Four motors move the two feet of our robot, and each needs an arm that turns its torque into a push on a rod. That makes 200 arms a year.

Datum: centre of the motor's output face.

- **Motor output:** 54 mm flange, 20 mm pilot 2 mm high, six M4 threads on a 42 mm circle. A 3 mm dowel sits on that circle, opposite the rod.
- **Rod ball:** its centre is 35 mm from the axis and 14.5 mm above the face. It has a stand-off with a 17 mm flat foot, 7.5 mm below the ball's centre, and an M8 screw runs through it toward the motor.
- **Rod:** 11.1 mm thick, with an M8 lock nut, 15 mm across its corners, 18 to 22 mm from the ball's centre. It swings across the arm and slopes up to 5° toward the motor, so over the arm its underside comes down to 5.3 mm above the face, and the nut's corners to 5.1 mm. With the foot pitched and rolled to its limits, it leans up to 66° from square to the arm.

Peak torque is 120 N m, in both directions. It works indoors, inside the calf.

At 35 mm the rod pushes with 120 / 0.035 = 3.4 kN, and it does so above the arm, so it twists the arm as well as bending it. I mill it from 42CrMo4 steel, hardened and tempered to yield at 1,100 MPa or more, as a 5 mm teardrop, with the full 54 mm of the flange at one end and the ball's 17 mm foot at the other.

The push acts 12 mm from the plate's middle, which makes 41 N m of twist. Just outside the flange the arm is 30 mm wide, and the shear there is about 180 MPa. At the ends of travel a pull of 3.4 x tan 66° = 7.6 kN along the arm bends it with 7,600 x 12 / 125 = 730 MPa, and 7075 yields at about 500. An arm of 7075 would stay bent, and the rod leaves no room for a thicker one, so I take the steel. With the pull's own 7,600 / 150 = 51 MPa and the 180 MPa of shear, the stress at the ends comes to √(781² + 3 x 180²) = 841 MPa. The steel's 1,100 is 1.3 times that, so the arm takes the full 120 N m in every position of the foot. It weighs 87 g where 7075 would weigh 31, which adds 0.22 kg to the robot for all four. It is blackened and oiled against rust.

A 17 mm boss brings the ball's seat to 7 mm and gives the M8 screw that much thread.

The M4 screws are countersunk. Cap heads would stand 9 mm above the face, and the rod's lock nut passes there at 5.1. That is only 0.1 mm above the plate, which tolerances and flexing can use up, so I ask the rod's designer to have the nut's corners turned down to 14 mm before the rod is fitted. This leaves 0.6 mm under the nut and 0.3 mm under the rod, and the nut's 13 mm hexagon keeps flats 5.2 mm wide for the spanner.

The model, in CadQuery:

```python
"""Ankle crank. Sits on an ankle module's flange and carries a rod's ball"""

import math
import cadquery as cq

CLEAR = 4.5
SUNK = 8.96

# The ankle module's output face
FLANGE = 54
CIRCLE = 42
SCREWS = 6
PILOT = 20
DOWEL = 3

A_LENGTH, C_LENGTH = 72, 58
HUB_X = 44.5
CRANK_X = A_LENGTH - HUB_X
CHEEK_T = 7
PLATE_X = CRANK_X + CHEEK_T
ANKLE_CRANK = 35
ANKLE_BALL_X = 38
ANKLE_CRANK_X, ANKLE_CRANK_T = C_LENGTH - PLATE_X, 5

# The ball of a rod end, with a flared stand-off to the face that it is screwed on
BALL_SCREW = 8
BALL_FOOT = 17
BALL_INNER = 7.5  # from its centre to that face


def hull(r1, r2, distance):
    """The convex outline round a circle at the origin and a smaller one at -distance along y."""
    s = (r1 - r2) / distance
    c = math.sqrt(1 - s**2)
    return (
        cq.Workplane("XY")
        .moveTo(r1 * c, -r1 * s)
        .threePointArc((0, r1), (-r1 * c, -r1 * s))
        .lineTo(-r2 * c, -distance - r2 * s)
        .threePointArc((0, -distance - r2), (r2 * c, -distance - r2 * s))
        .close()
    )


# Of 42CrMo4, hardened and tempered to yield at 1,100 MPa or more: at the ends of travel full torque stresses it with 841.
high = ANKLE_BALL_X - BALL_INNER - ANKLE_CRANK_X

boss = cq.Workplane("XY").center(0, -ANKLE_CRANK).circle(BALL_FOOT / 2).extrude(high)
crank = hull(FLANGE / 2, BALL_FOOT / 2, ANKLE_CRANK).extrude(ANKLE_CRANK_T).union(boss)

# Pilot bore, dowel hole and screw circle
crank = (
    crank.copyWorkplane(cq.Workplane("XY", origin=(0, 0, ANKLE_CRANK_T)))
    .pushPoints([(0, 0)])
    .hole(PILOT)
    .pushPoints([(0, CIRCLE / 2)])
    .hole(DOWEL + 0.1)
    .polarArray(CIRCLE / 2, 0, 360, SCREWS)
    .cskHole(CLEAR, SUNK, 90)
)

# Thread for the ball's screw
crank = (
    crank.copyWorkplane(cq.Workplane("XY", origin=(0, 0, high)))
    .pushPoints([(0, -ANKLE_CRANK)])
    .hole(BALL_SCREW)
)

result = crank
```
